57 of these clamp the neutral and earth wires in each load center, so at 100,000 panels we need 5.7 million a year, and cost per piece matters most.

The screw works in an aluminium terminal bar with M6 threads. Take the bar's top face as datum. The wire lies in a 6.5 mm cross bore whose near side is 5.35 mm down and whose far side is 11.85 mm down. One screw must hold anything from a single 14 AWG wire, 1.6 mm thick, to 4 AWG, without its point biting into the far side of the bore.

Neighbouring screws stand 9.5 mm apart, and their heads must not touch. Electricians tighten them from the front, some with a square driver and some with a flat blade.

The bar carries the current; the screw only presses. It stays in a dry indoor box and may be reopened when circuits change.

At 5.7 million a year the screw is cold headed from C10C wire and its M6 thread is rolled, which wastes almost no metal. Zinc plating protects it indoors.

The shank is 10.9 mm long. With the head down on the bar, the middle of the point stops 0.95 mm short of the bore's far side, close enough to grip a 1.6 mm wire. A shank of 11.6 mm would leave only 0.25 mm there, but the bore is round: 3 mm to either side of its middle the wall is only 9.85 mm down, and the full 6 mm thread would reach 10.4 mm. Run down in an empty bore, that screw would bite into the bar 0.55 mm before its head seats. At 10.9 mm the full thread ends 9.7 mm down and clears the wall by 0.15 mm. A 1.2 mm chamfer leads the thread in and leaves a flat 3.6 mm end to press on the wire.

The head is 7.5 mm across, so neighbours at 9.5 mm pitch keep 2 mm between them. It is 2.6 mm high.

The drive combines a 2.8 mm square socket, 2 mm deep, with a slot 1 mm wide and 1.2 mm deep right across the head. Either driver fits. At the socket's corners 1.8 mm of metal remains to the head's rim.

CAD program (CadQuery, mm):

```python
"""Wire screw. M6, with a combined square and slot drive."""

import cadquery as cq

WIRE_HEAD = (7.5, 2.6)
WIRE_SHANK = 10.9  # keeps the thread's edge off the round wall of the bore
WIRE_POINT = 1.2
WIRE_SQUARE = (2.8, 2)
WIRE_SLOT = (1, 1.2)
WIRE_ROUND = 0.6

screw = (
    cq.Workplane("XZ")
    .moveTo(0, -WIRE_SHANK)
    .lineTo(3 - WIRE_POINT, -WIRE_SHANK)
    .lineTo(3, WIRE_POINT - WIRE_SHANK)
    .lineTo(3, 0)
    .lineTo(WIRE_HEAD[0] / 2, 0)
    .lineTo(WIRE_HEAD[0] / 2, WIRE_HEAD[1] - WIRE_ROUND)
    .tangentArcPoint((WIRE_HEAD[0] / 2 - WIRE_ROUND, WIRE_HEAD[1]), relative=False)
    .lineTo(0, WIRE_HEAD[1])
    .close()
    .revolve(360, (0, 0, 0), (0, 1, 0))
)

# square and slot drive
top = cq.Workplane("XY", origin=(0, 0, WIRE_HEAD[1]))
screw = screw.cut(top.rect(WIRE_SQUARE[0], WIRE_SQUARE[0]).extrude(-WIRE_SQUARE[1]))
screw = screw.cut(top.rect(WIRE_HEAD[0], WIRE_SLOT[0]).extrude(-WIRE_SLOT[1], combine=False))

result = screw
```
